Under the carriage frame of a solar panel cleaning robot goes a sheet that closes the frame from below and carries an electronics housing of under 1 kg. The frame's two side tubes are 429.6 mm apart, centre to centre. Each has four M4 screws, at ±135 and ±405 mm from the frame's middle, in aluminium sleeves of 6.35 mm that stand 3 mm out of the tube's underside, with wide 12 mm washers and lock nuts below. The housing hangs from eight M4 screws at x = ±49 mm and y = 45 ± 98 and 45 ± 32.7 mm. Cloth rollers sweep a radius of 88 mm about axes 275 mm to each side of the middle and 86.6 mm below the tubes, and can be set 3 mm higher. The frame's ends stay open: from 465 mm from its middle on, belts and gearmotors pass through them. Full sun can heat it by 50 K. Quantity: 100 a year.

The sleeves stand out 3 mm, so a 3 mm sheet fits under the screws' washers without being crushed. I choose frosted cast acrylic: it stands the sun and needs only a laser cut. But cast sheet sold as 3 mm can be 0.7 mm thicker or thinner. Over 3 mm, the washers would clamp it before they reach the sleeves, and it could crack as it grows. It must therefore be ordered as 2.7 to 3.0 mm thick, and each piece measured beside its eight frame holes before it is fitted.

Heat is what could crack it. Over the 810 mm between end screws, acrylic grows more than the aluminium frame by about 47e-6 x 810 x 50 = 1.9 mm, or 1 mm at each end. The eight frame holes are therefore 9 mm. Round a 6.35 mm sleeve that leaves 1.3 mm each way. The wide 12 mm washers cover these holes; common M4 washers, 9 mm across, would slip through. The housing's holes are a plain 4.5 mm.

The sheet is 455 mm wide, to the outside of the side tubes. Its lower edge is 96 mm from a roller's axis, 8 mm clear of the cloth, and still over 5 mm clear with the roller set high. It is 870 mm long, which ends it 30 mm short of the belts, with 4 mm corners.

The model, in OpenSCAD:

```openscad
// Cover.
// Frosted sheet; its wide screw holes let it grow in the sun.

$fn = 96;

CLEAR_M4 = 4.5;  // ISO 273 medium
CORNER_R = 4;
TUBE = 25.4;
FRAME_W = 455;
SIDE_X = (FRAME_W - TUBE) / 2;
COVER_L = 870;
COVER_T = 3;
COVER_HOLE = 9;
COVER_SCREW_Y = [-405, -135, 135, 405];
POD_Y = 45;
POD_W = 112;
POD_L = 210;
POD_R = 7;

function corners(w, h) = [for (x = [-w / 2, w / 2], y = [-h / 2, h / 2]) [x, y]];

POD_SIDE_SCREWS = corners(POD_W - 2 * POD_R, (POD_L - 2 * POD_R) / 3);
POD_SCREWS = concat(corners(POD_W - 2 * POD_R, POD_L - 2 * POD_R), POD_SIDE_SCREWS);

module cover() {
    linear_extrude(COVER_T)
        difference() {
            offset(r = CORNER_R)
                square([FRAME_W - 2 * CORNER_R, COVER_L - 2 * CORNER_R], center = true);
            for (x = [-SIDE_X, SIDE_X], y = COVER_SCREW_Y)
                translate([x, y])
                    circle(d = COVER_HOLE);
            translate([0, POD_Y])
                for (p = POD_SCREWS)
                    translate(p)
                        circle(d = CLEAR_M4);
        }
}

cover();
```
